A folding arm needs a piece that snaps it open and shut. It slides along the hinge pin, turns with the arm, and is pressed by a spring onto a fixed cam.

Interfaces, all about the pin's axis:
- Pin: 3.0 mm.
- Arm: bore 7.7 mm, with two opposed keyways 2.7 mm wide to radius 5.3.
- Fixed cam: three lobes, 1.2 mm high, each ramp spanning 25°, with flats of 35° between ramps.
- Spring: 6.6 mm outside, 1 mm wire, on the back. It gives 45 N at either end of travel and 57 N at the top of the lobes.

The arm swings 96.5° between hard stops, and the cam must still press it against the stop at both ends. The motor's reaction of 0.04 N m must not move the arm. The hinge is greased and works outdoors from 0 to 40 °C. Four go into each aircraft: 240,000 a year.

Sliding under load, in grease, at this size points to moulded acetal: low friction, and no second operation.

Three lobes repeat every 120°, while the arm turns 96.5°. Split evenly, the cam is 11.75° short of its seat at either stop, so it rests on a ramp and keeps pushing. The lobes match the fixed cam: 1.2 mm over 25° is a slope of about 45° at the mean radius of 2.7 mm. The push is 45 x 2.7 = 0.12 N m before friction, three times the motor's reaction.

Two opposed keys, one 2.6 mm wide and one 3.2, both 2.3 high, reach to radius 5.1 and carry the torque without a side force. They touch the keyways from radius 3.85, the arm's bore, to 4.8, where their rounded corners begin: 0.95 x 2.3 = 2.2 mm². Greased friction of about 0.1 raises the torque of the climb by 1.1 / 0.9 = 1.22, so at the top of the ramp each takes 1.22 x 57 x 2.7 / (2 x 4.3) = 22 N, or 10 MPa, which acetal bears easily.

With both keys 2.6 mm wide, the cam also goes into the arm half a turn round. Its lobes then lie 60° out: at either stop they stand flat on the fixed cam's lobes, and nothing presses the arm home. So the key behind a lobe is 3.2 mm wide, too wide for a 2.7 mm keyway, and the cam enters one way only. The arm's designer is asked to widen the keyway on the motor's side from 2.7 to 3.3 mm, and to leave the other; until then the cam doesn't go into the arm at all.

The body is 7.5 mm across and the bore 3.1, so the pin guides it. The bore's mouth at the back opens to 3.7 mm as a lead-in.

The model, in CadQuery:

```python
"""Sliding cam."""

import math
import cadquery as cq

LEAD_IN = 0.3
PIN_D = 3
CAM_D = 7.6
CAM_RISE = 1.2
CAM_RAMP = 25
CAM_LOBES = 3
SLIDING_BASE = 2.4
CAM_KEY = (2.6, 5.1, 2)
WIDE_KEY = 3.2  # width of the key behind a lobe, so that the cam enters the arm one way only
JOURNAL_PLAY = 0.1
PIN_BORE, PIN_MOUTH = PIN_D + JOURNAL_PLAY, 3.7  # the pin guides the sliding cam and is the arm's upper journal


def pin_hole(d, height):
    """A hole for the hinge pin, with a lead-in at the bottom."""
    r = d / 2
    profile = [(0, 0), (PIN_MOUTH / 2, 0), (r, LEAD_IN), (r, height), (0, height)]
    return cq.Workplane("XZ").polyline(profile).close().revolve(360, (0, 0, 0), (0, 1, 0))


def polar(r, angle):
    return r * math.cos(math.radians(angle)), r * math.sin(math.radians(angle))


def sector(half):
    return [polar(r, way * half) for r, way in ((1, -1), (7, -1), (7, 1), (1, 1))]


base = SLIDING_BASE
key = SLIDING_BASE - 0.1
d = CAM_D - JOURNAL_PLAY
bore = PIN_BORE

lobe = (
    cq.Workplane("XY", origin=(0, 0, base))
    .polyline(sector((180 / CAM_LOBES + CAM_RAMP) / 2))
    .close()
    .workplane(offset=CAM_RISE)
    .polyline(sector((180 / CAM_LOBES - CAM_RAMP) / 2))
    .close()
    .loft(ruled=True)
)

cam = cq.Workplane("XY").circle((d + 1) / 2).extrude(base)
for k in range(CAM_LOBES):
    cam = cam.union(lobe.rotate((0, 0, 0), (0, 0, 1), k * 360 / CAM_LOBES))
cam = cam.intersect(cq.Workplane("XY").circle(d / 2).extrude(base + CAM_RISE, taper=0.5))

narrow_key = (
    cq.Workplane("XY")
    .box(CAM_KEY[1], CAM_KEY[0], key, centered=(False, True, False))
    .edges("|Z")
    .fillet(0.3)
    .translate((-CAM_KEY[1], 0, 0))
)
wide_key = (  # toward the motor
    cq.Workplane("XY")
    .box(CAM_KEY[1], WIDE_KEY, key, centered=(False, True, False))
    .edges("|Z")
    .fillet(0.3)
)

result = cam.union(narrow_key).union(wide_key).cut(pin_hole(bore, base + CAM_RISE))
```
